- Housing of a DN50 water valve, clamped between pipe flanges 43 mm apart. Heights are from the pipe axis; x runs across the pipe, y along it.
- Must centre on 16 mm bolts at 45°, on 120.7 or 125 mm circles.
- Rubber liner: grips a tongue of 63 mm bore, 34 mm wide; its lips reach 81 mm diameter, their hooks 83 mm.
- Shaft, 14 mm: 16 mm bearings at 32–44 mm above and below; 14 × 3 mm O-ring at 115 mm; 21.9 mm guide at 120–132 mm; retaining ring for a 22 mm bore at 134.4 mm.
- Bottom: M18 × 1.5 plug.
- Top face at 137 mm: four 11 mm holes on 82.6 mm; M6 screws at (24, -12.5) and (-12.5, 24).
- A latch sweeps below the top face from 53.5 mm radius outwards.
- Label 15.5 × 43 mm, upright, with rivets 5 and 28 mm above its lower edge.
- 16 bar, tested at 24; 1.7 kN per bearing.
- 4,000 a year.

A ring, a tall neck and a flat top in one piece call for a casting. Ductile iron, sand cast with a cored bore, suits 4,000 a year. The mould parts at x = 0, with 1.2° of draft and 2 mm of stock on the main machined faces.

The ring is 90 mm across. Its thinnest wall, 3.5 mm outside the liner's hook groove, sees 2.4 × 41.5 / 3.5 = 28 MPa in the test. A web, 7.2 mm thick at the parting and about 5.4 mm at the bolts, carries two slots, each made of two overlapping 19 mm holes. Their 18.2 mm waist passes the bolts of both circles.

The stem bores share one axis. A step at 44 mm stops the upper bearing, and tapers lead in the lower bearing and the O-ring. The top plate is 80 mm wide, and its R10 corners keep it within about 52 mm of the axis, clear of the latch. Epoxy powder protects the outside, with the bores masked.

The part in FreeCAD (millimetres):

```python
"""Body."""

import FreeCAD as App
import Part
from FreeCAD import Vector
from math import radians, sin, cos, tan, sqrt

draft_angle = 1.2
stock = 2  # on the machined faces of sand castings
face_to_face = 43  # EN 558 series 20
ring_r, waist_r, waist_y, waist_slope = 45, 41, (-4, 14.5), 3
rim_chamfer = 0.8
tongue_r, tongue_y, tongue_chamfer = 31.5, 17, 0.5
pocket_r = 40.5
hook_r, hook_w = 41.5, 2  # groove that the seat's lips hook into
web_r, web_y, web_ear, web_corner = 78.5, (-14.8, -7.6), 13.5, 15
bolt_angle = 45
locating_d, locating_r = 19, (58.5, 64)  # pass the M16 bolts of EN 1092 PN16 (125 mm) and ASME Class 150 (120.7 mm)
neck_r, neck_low_r, neck_foot_r, neck_cone_z, neck_step_z = 17, 14.5, 19, 72, 95
top_z, top_t, top_w, top_corner = 137, 13, 80, 10
scallop_x, scallop_r = 31, 30
top_circle, top_hole = 82.6, 11  # 3 1/4 inch actuator pattern
boss_r, boss_z = 12.5, -58.5
pad_w, pad_y, pad_z = 18, -19, 77
mark_x, mark_w, mark_z, mark_h = 16.5, 13, 84, 11
journal_d, journal_z, neck_bore = 16, 44, 14.5  # the upper bearing is pressed home against the step
journal_drill, sink_d, sink_z = 15.8, 21, 29.5  # drilled before the reamer; countersunk from the waterway
gland_d, gland_z, gland_lead = 19, 115, 0.6
recess_d, recess_z = 22, 120
groove_d, groove_w, groove_z = 23, 1.1, 134.4  # DIN 472 groove
plug_d = 18
plug_core = 16.5
plug_tap = 11
plug_depth = 13.5
screw_d, screw_core, screw_tap, screw_drill = 6, 5, 9, 10.5
screw_places = [(24, -12.5), (-12.5, 24)]
label_h = 43
label_z = 100
rivet_z = (83.5, 106.5)
rivet_d = 2.5
rivet_drill = 8.5

X, Y, Z = Vector(1, 0, 0), Vector(0, 1, 0), Vector(0, 0, 1)


def drafted(y0, y1, z0, z1):
    """A bar along x that has draft both ways from the body's parting at x = 0."""
    lean = web_r * tan(radians(draft_angle))

    def tapering(axis, low, high):
        return Part.Face(rounded(X, axis, (-web_r, low + lean), (0, low), (web_r, low + lean),
                                 (web_r, high - lean), (0, high), (-web_r, high - lean)))

    plan = tapering(Y, y0, y1).extrude(Z * (z1 - z0 + 2)).translated(Z * (z0 - 1))
    front = tapering(Z, z0, z1).extrude(Y * (y1 - y0 + 2)).translated(Y * (y0 - 1))
    return plan.common(front)


def arc(centre, start, end):
    """The shorter arc about centre from start to end."""
    a, b = start - centre, end - centre
    return Part.Arc(start, centre + (a + b).normalize() * a.Length, end).toShape()


def rounded(u_axis, v_axis, *corners):
    """An outline through corners (u, v) or (u, v, radius)."""
    points = [u_axis * c[0] + v_axis * c[1] for c in corners]
    count = len(points)
    ends, arcs = [], []
    for i, point in enumerate(points):
        if len(corners[i]) < 3:
            ends.append((point, point))
            arcs.append(None)
            continue
        radius = corners[i][2]
        a = (points[i - 1] - point).normalize()
        b = (points[(i + 1) % count] - point).normalize()
        half = a.getAngle(b) / 2
        start, end = point + a * (radius / tan(half)), point + b * (radius / tan(half))
        ends.append((start, end))
        arcs.append(arc(point + (a + b).normalize() * (radius / sin(half)), start, end))
    edges = []
    for i in range(count):
        if arcs[i]:
            edges.append(arcs[i])
        edges.append(Part.makeLine(ends[i][1], ends[(i + 1) % count][0]))
    return Part.Wire(edges)


def inset(corners, distance):
    """Anticlockwise corners (u, v, ...) of the outline that lies inside by distance."""
    moved = []
    for i, (u, v, *radius) in enumerate(corners):
        before, after = corners[i - 1], corners[(i + 1) % len(corners)]
        a = Vector(u - before[0], v - before[1], 0).normalize()
        b = Vector(after[0] - u, after[1] - v, 0).normalize()
        turn = a.x * b.y - a.y * b.x
        shift = (b - a) * (distance / turn)
        change = -distance if turn > 0 else distance
        moved.append((u + shift.x, v + shift.y, *(r + change for r in radius)))
    return moved


def tapered(corners, length, angle):
    """A pad along +x that narrows from anticlockwise corners (y, z, ...) at x = 0."""
    end = rounded(Y, Z, *inset(corners, length * tan(radians(angle)))).translated(X * length)
    return Part.makeLoft([rounded(Y, Z, *corners), end], True, True)


def edges_within(shape, low, high):
    """The edges that lie wholly in the box from low to high."""
    box = App.BoundBox(*low, *high)
    return [e for e in shape.Edges if box.isInside(e.BoundBox)]


def both_sides(half):
    """Corners (u, v, ...) followed by their mirror images in v."""
    return [*half, *((u, -v, *rest) for u, v, *rest in reversed(half))]


def body_web():
    angle = radians(bolt_angle)
    ear = web_ear / sin(angle)
    along, across = Vector(cos(angle), 0, sin(angle)), Vector(sin(angle), 0, -cos(angle))
    inner, offset = web_r - web_corner, web_ear - web_corner
    centre = along * sqrt(inner ** 2 - offset ** 2) + across * offset
    side_end, rim_end = centre + across * web_corner, centre * (web_r / inner)
    side = Part.makeLine(Vector(ear, 0, 0), side_end)
    corner = arc(centre, side_end, rim_end)
    rim = Part.Arc(rim_end, Vector(0, 0, web_r), Vector(-rim_end.x, 0, rim_end.z)).toShape()
    fan = Part.Wire([Part.makeLine(Vector(-ear, 0, 0), Vector(ear, 0, 0)), side, corner, rim,
                     corner.mirror(Vector(), X), side.mirror(Vector(), X)])
    web = Part.Face(fan).extrude(Vector(0, -ring_r, 0)).common(drafted(*web_y, -ring_r, top_z))
    return web.makeFillet(1.5, [e for e in web.Edges
                                if e.CenterOfMass.z > 1 and abs(e.CenterOfMass.x) > 1 and e.Length > 8])


def body_top():
    """The top flange, drawn as the half at x > 0 and mirrored at the parting."""
    draft = radians(draft_angle)
    side = top_w / 2
    lean = side * tan(draft)
    # ends of the corner's arc
    setback = top_corner * tan((radians(90) - draft) / 2)
    corner_x, corner_y = side - setback * cos(draft), side - lean + setback * sin(draft)
    corner_end = side - lean - setback
    # ends of the arc between the side and the scallop
    blend = 12
    centre = scallop_x + scallop_r
    blend_y = sqrt((scallop_r + blend) ** 2 - (centre - side + blend) ** 2)
    share = scallop_r / (scallop_r + blend)
    scallop_end = (centre - share * (centre - side + blend), share * blend_y)
    quarter = [
        Part.makeLine(Vector(0, side, 0), Vector(corner_x, corner_y, 0)),
        arc(Vector(side - top_corner, corner_end, 0), Vector(corner_x, corner_y, 0), Vector(side, corner_end, 0)),
        Part.makeLine(Vector(side, corner_end, 0), Vector(side, blend_y, 0)),
        arc(Vector(side - blend, blend_y, 0), Vector(side, blend_y, 0), Vector(*scallop_end, 0)),
    ]
    scallop = Part.Arc(Vector(*scallop_end, 0), Vector(scallop_x, 0, 0),
                       Vector(scallop_end[0], -scallop_end[1], 0)).toShape()
    outline = Part.Wire([*quarter, scallop, *(e.mirror(Vector(), Y) for e in reversed(quarter)),
                         Part.makeLine(Vector(0, -side, 0), Vector(0, side, 0))])
    plan = Part.Face(outline).extrude(Z * (2 * top_t)).translated(Z * (top_z - top_t - 1))
    low, high = top_z - top_t - lean / 2, top_z + stock + lean / 2
    x0, x1 = -1, side + 1
    section = Part.Face(rounded(X, Z, (x0, low + x0 * tan(draft)), (x1, low + x1 * tan(draft)),
                                (x1, high - x1 * tan(draft)), (x0, high - x0 * tan(draft))))
    half = plan.common(section.extrude(Y * (2 * top_w)).translated(Y * -top_w))
    half = half.makeFillet(2, [e for e in half.Edges if e.BoundBox.ZMax < top_z - 5 and e.CenterOfMass.x > 1])
    return half.fuse(half.mirror(Vector(), X))


def body_casting():
    """The body as cast, with its stock and without the cored bore."""
    under, half = top_z - top_t, face_to_face / 2 + stock
    # ring, with a waist between its two rims
    ring = rounded(X, Y, (0, -half - 1), (ring_r, -half - 1), (ring_r, waist_y[0], 1),
                   (waist_r, waist_y[0] + waist_slope, 3), (waist_r, waist_y[1] - waist_slope, 3),
                   (ring_r, waist_y[1], 1.5), (ring_r, half + 1), (0, half + 1))
    casting = Part.Face(ring).revolve(Vector(), Y, 360).common(drafted(-half - 0.5, half + 0.5, -web_r, web_r))
    # bottom boss
    casting = casting.fuse(
        turned([(0, -tongue_r), (boss_r, -tongue_r), (boss_r, boss_z - stock + 0.5, 3.5), (0, boss_z - stock)])
    )
    casting = casting.makeFillet(2, edges_within(casting, (-boss_r - 1, -boss_r - 1, -ring_r - 1),
                                                 (boss_r + 1, boss_r + 1, -tongue_r)))
    # foot of the web on the ring
    casting = casting.fuse(body_web())
    casting = casting.makeFillet(2.5, edges_within(casting, (-ring_r, web_y[0] - 1, 1),
                                                   (ring_r, web_y[1] + 1, ring_r + 1)))
    neck = turned([(0, tongue_r), (neck_foot_r, tongue_r), (neck_foot_r, waist_r - 4), (neck_low_r, neck_cone_z, 40),
                   (neck_low_r, neck_step_z - 2, 3), (neck_r, neck_step_z + 1, 3), (neck_r, under - 4, 6),
                   (neck_r + 5, under + 1), (0, under + 1)])
    front = pad_y - stock
    nameplate_pad = tapered([(0, under + 3), (front - 4, under + 3), (front - 4, under + 0.5), (front, under - 0.3, 2),
                             (front, pad_z, 1), (0, pad_z)], pad_w / 2, draft_angle)
    nameplate_pad = nameplate_pad.fuse(nameplate_pad.mirror(Vector(), X))
    # pad for the foundry's marks
    y, low, high = mark_w / 2, mark_z - mark_h / 2, mark_z + mark_h / 2
    mark_pad = tapered([(-y, low, 4), (y, low, 4), (y, high, 4), (-y, high, 4)], mark_x, 3)
    return casting.fuse(neck).fuse(body_top()).fuse(nameplate_pad).fuse(mark_pad)


def seat_pocket():
    """Half section (radius, y) of the body's tongue and of the groove that the seat's lip hooks into."""
    return [(tongue_r, tongue_y), (hook_r, tongue_y), (hook_r, tongue_y + hook_w), (pocket_r, tongue_y + hook_w)]


def blind(d, depth):
    """The half section of a hole along -z that ends in a 140 degree drill point."""
    return [(0, 0), (d / 2, 0), (d / 2, -depth), (0, -depth - d / 2 * tan(radians(20)))]


def turned(corners):
    """A solid of revolution about z, from corners (radius, z) or (radius, z, fillet)."""
    return Part.Face(rounded(X, Z, *corners)).revolve(Vector(), Z, 360)


def make_body():
    face, port_z, slope = face_to_face / 2, boss_z + plug_depth, tan(radians(30))
    # flange faces and seat pocket
    section = both_sides([(tongue_r, tongue_y - tongue_chamfer), (tongue_r + tongue_chamfer, tongue_y), *seat_pocket()[1:],
                          (pocket_r, face), (ring_r - rim_chamfer, face), (ring_r + 0.5, face - rim_chamfer - 0.5),
                          (ring_r + 0.5, face + 5), (0, face + 5)])
    faces = Part.Face(rounded(X, Y, *section)).revolve(Vector(), Y, 360)
    body = body_casting().cut(faces)
    # top and bottom faces
    body = body.common(
        Part.makeBox(4 * web_r, 4 * web_r, top_z - boss_z, Vector(-2 * web_r, -2 * web_r, boss_z))
    )
    # nameplate seat
    body = body.cut(
        Part.makeBox(pad_w + 6, 10, label_z + label_h / 2 - pad_z + 1.5,
                     Vector(-(pad_w + 6) / 2, pad_y - 10, pad_z - 1))
    )
    body = body.cut(
        turned([(0, top_z), (recess_d / 2 + 0.5, top_z), (recess_d / 2, top_z - 0.5), (recess_d / 2, groove_z + groove_w),
                (groove_d / 2, groove_z + groove_w), (groove_d / 2, groove_z), (recess_d / 2, groove_z), (recess_d / 2, recess_z),
                (gland_d / 2 + gland_lead, recess_z), (gland_d / 2, recess_z - gland_lead / slope), (gland_d / 2, gland_z),
                (neck_bore / 2, gland_z), (neck_bore / 2, journal_z), (journal_drill / 2, journal_z),
                (journal_drill / 2, journal_z - 0.5), (journal_d / 2, journal_z - 0.5),
                (journal_d / 2, sink_z + (sink_d - journal_d) / 2), (sink_d / 2, sink_z), (journal_d / 2, 0),
                (journal_d / 2, port_z + (plug_core - journal_d) / 2 / slope),  # lead-in of the lower bearing
                (plug_core / 2, port_z), (plug_core / 2, boss_z + plug_tap), (plug_d / 2, boss_z + plug_tap),
                (plug_d / 2, boss_z), (0, boss_z)])
    )
    down = Vector(0, 0, -1)
    for i in range(4):
        angle = radians(45 + 90 * i)
        place = Vector(top_circle / 2 * cos(angle), top_circle / 2 * sin(angle), top_z)
        body = body.cut(Part.makeCylinder(top_hole / 2, top_t + 2, place, down))
    for x, y in screw_places:
        body = body.cut(Part.makeCylinder(screw_d / 2, screw_tap, Vector(x, y, top_z), down))
        body = body.cut(Part.makeCylinder(screw_core / 2, screw_drill, Vector(x, y, top_z), down))
    for r in locating_r:  # locating holes
        x, z = r * cos(radians(bolt_angle)), r * sin(radians(bolt_angle))
        for place in (Vector(x, 0, z), Vector(-x, 0, z)):
            body = body.cut(Part.makeCylinder(locating_d / 2, face, place, Vector(0, -1, 0)))
    for z in rivet_z:
        body = body.cut(turned(blind(rivet_d, rivet_drill)).rotated(Vector(), X, 90).translated(Vector(0, pad_y, z)))
    return body.removeSplitter()


result = make_body()
Part.show(result)
```
